- Holds the operator's controls on the sloping console of a laboratory dryer. Once a year it is taken off from outside, to reach a valve's test knob behind it.
- Datum: x from the machine's middle, y up the slope from its foot, in mm.
- Seat: a sheet-metal slope 504 wide and 214 long, with an opening of 428 × 132 about (0, 107). Threads for M4 screws are at (±225, 30) and (±225, 184).
- Touch panel, 0.68 kg, at (0, 97): case 160 × 96 behind the plate, bezel 192 × 118 in front, four M4 studs 176 × 100 apart.
- Three rocker switches at x -187, -155 and 187, y 60: body 10.7 wide and 27.7 up the slope, rim 14 × 31. Their latches catch 2 mm behind the rim.
- Load: finger pressure. Gloved hands wipe it with alcohol.
- Production: 40 machines a year, one each.

The controls are bought, so this plate mainly has to hold them and cover the opening behind. I make it 468 × 172 mm. That overlaps the opening by 20 mm all round, enough for a screw hole 9 mm in from each edge. Four screws from the front release it with all its controls.

The rocker switches fix the thickness: their latches catch 2 mm behind the rim, so a thicker plate wouldn't snap in and a thinner one would rattle. Their cut-outs are 11 × 28 mm, which the rims cover.

The touch panel's case drops through a 161 × 97 mm window with 0.5 mm to spare on each side. Its studs pass through 4.5 mm holes beside the window, with 5 mm of metal between, and the bezel hides them.

5052 aluminium doesn't rust if wiping or a slipped screwdriver wears the paint through. The plate has no bends. A laser cuts outline, window and holes in one pass, which suits forty a year.

The model, in build123d:

```python
"""Console plate."""

from build123d import *

M3, M4, M5, M6, M8, M16 = (3, 0.5), (4, 0.7), (5, 0.8), (6, 1), (8, 1.25), (16, 2)
M14_FINE = (14, 1)
M20_FINE = (20, 1)
M22_FINE = (22, 1.5)
CLEAR = {M3: 3.4, M4: 4.5, M5: 5.5, M6: 6.6, M8: 9, M16: 17, M14_FINE: 14.5, M20_FINE: 20.5, M22_FINE: 22.3}
PLATE_W, PLATE_T, PLATE_R, PLATE_SCREW_IN = 468, 2, 3, 9
CONSOLE_PLATE_Y = (21, 193)
BEZEL_Y = 97
TOUCH_CASE, TOUCH_STUDS = (160, 96, 36), (176, 100)
ROCKER_X, ROCKER_Y = (-187, -155, 187), 60
SNAP_CUT = (28, 11)
LOW, CUT = (Align.CENTER, Align.CENTER, Align.MIN), Mode.SUBTRACT
RIGHT = (1, 0, 0)
LEFT = (-1, 0, 0)
BACK = (0, 1, 0)
UP = (0, 0, 1)
HERE = Location()


def aim(at, way, x=None):
    return Location(Plane(at, x or (BACK if way in (LEFT, RIGHT) else RIGHT), way))


def corners(dx, dy, z=0, way=UP):
    return [aim((sx * dx / 2, sy * dy / 2, z), way) for sy in (-1, 1) for sx in (-1, 1)]


def out(at, z):
    return at * Pos(0, 0, z)


def plate_screws(span, z):
    return [Pos(0, sum(span) / 2) * at for at in corners(PLATE_W - 2 * PLATE_SCREW_IN, span[1] - span[0] - 2 * PLATE_SCREW_IN, z)]


def rod(d, z0, z1, *places, mode=Mode.ADD):
    with Locations(*[out(at, z0) for at in places or [HERE]]):
        Cylinder(d / 2, z1 - z0, align=LOW, mode=mode)


def bore(d, z0, z1, *places):
    rod(d, z0, z1, *places, mode=CUT)


def block(length, width, z0, z1, *places, mode=Mode.ADD):
    with Locations(*[out(at, z0) for at in places or [HERE]]):
        Box(length, width, z1 - z0, align=LOW, mode=mode)


def rounded(length, width, r, z0, z1, at=HERE, mode=Mode.ADD):
    with BuildSketch(Plane(out(at, z0))) as section:
        RectangleRounded(length, width, r)
    extrude(section.sketch, z1 - z0, mode=mode)


def through(d, *spots):
    """Holes through a flat plate, at the x and y of each place."""
    bore(d, -20, 20, *[Pos(at.position.X, at.position.Y) for at in spots])


def white_plate(span):
    rounded(PLATE_W, span[1] - span[0], PLATE_R, 0, PLATE_T, Pos(0, sum(span) / 2))
    through(CLEAR[M4], *plate_screws(span, 0))


with BuildPart() as plate:
    white_plate(CONSOLE_PLATE_Y)
    rounded(TOUCH_CASE[0] + 1, TOUCH_CASE[1] + 1, 1, 0, PLATE_T, Pos(0, BEZEL_Y), CUT)
    through(CLEAR[M4], *[Pos(0, BEZEL_Y) * at for at in corners(*TOUCH_STUDS)])
    block(*SNAP_CUT[::-1], 0, PLATE_T, *[Pos(x, ROCKER_Y) for x in ROCKER_X], mode=CUT)

result = plate.part
```
